- The fore-and-aft pin on which a tow point rocks 20 degrees to each side. One a year.
- Datum: the point on the pin's axis midway between the two bushes, aft positive.
- The rocking lug has two bronze bushes, bore 30 mm and 20 mm long, centred at −52 and 52. Their flanges take the thrust.
- The pin rests in a fixed steel block with two 30 mm seats: a blind one from −62.2 to −92, and one from 62.2 to 130 that is open aft.
- An 8 mm hole crosses the block and the pin's axis at 96, for a locking pin.
- The cable pulls with 20 kN at a point 60 mm above the axis and may lean far forward or aft. At worst one bush carries 15.3 kN.
- Water is the only lubricant, and the sea is salt.
- Only the aft end can be reached for taking it out.

A leaning pull loads one bush more than the other, and that case sizes the pin. With 15.3 kN at a bush and the shorter seat bearing at its middle, the lever is 24.6 mm. A 29.85 mm pin then bends with 376 N m / 2,611 mm³ = 144 MPa. Stainless steel 316 yields at about 205. The bush itself sees 15,300 / (30 × 20) = 26 MPa.

The diameter leaves 0.15 mm for water in the bushes. The pin is 221 mm long: it stops 1 mm short of the blind seat's floor and ends flush aft. Both ends are chamfered so that it enters the bushes cleanly.

An 8 mm cross hole at 96 takes the locking pin. It lies inside the aft seat, away from the stretch that bends. An M8 thread in the aft end takes a screw to draw the pin out.

It is turned from bar, then cross-drilled, tapped and passivated.

CAD program (OpenSCAD, mm):

```openscad
// Roll pin.

$fn = 96;

PITCH = 1.25;  // M8
TAP_DRILL = 6.8;
TOW_BASE = [78, 260, 45];
TOW_BOLT_Y = [78, 114];
ROLL_PIN_D = 30;
ROLL_PIN_FROM = -92;
ROLL_LOCK_D = 8;
ROLL_LOCK_Y = (TOW_BOLT_Y[0] + TOW_BOLT_Y[1]) / 2;
WET_PLAY = 0.15;
BASE_END = TOW_BASE[1] / 2;

// A tapped hole down from the origin: the thread, then the drill's full depth and its point.
module tapped(m, thread) {
    depth = thread + 3 * PITCH;
    rotate([180, 0, 0])
        rotate_extrude()
            polygon([
                [0, -1],
                [m / 2, -1],
                [m / 2, thread],
                [TAP_DRILL / 2, thread],
                [TAP_DRILL / 2, depth],
                [0, depth + 0.3 * TAP_DRILL]
            ]);
}

// A plain round with both ends chamfered.
module chamfered(d, z0, z1, c) {
    rotate_extrude()
        polygon([
            [0, z0],
            [d / 2 - c, z0],
            [d / 2, z0 + c],
            [d / 2, z1 - c],
            [d / 2 - c, z1],
            [0, z1]
        ]);
}

difference() {
    chamfered(ROLL_PIN_D - WET_PLAY, ROLL_PIN_FROM + 1, BASE_END, 1);

    translate([0, 0, ROLL_LOCK_Y])
        rotate([0, 90, 0])
            cylinder(d = ROLL_LOCK_D, h = ROLL_PIN_D + 2, center = true);

    // a screw in its end draws it out
    translate([0, 0, BASE_END])
        tapped(8, 16);
}
```
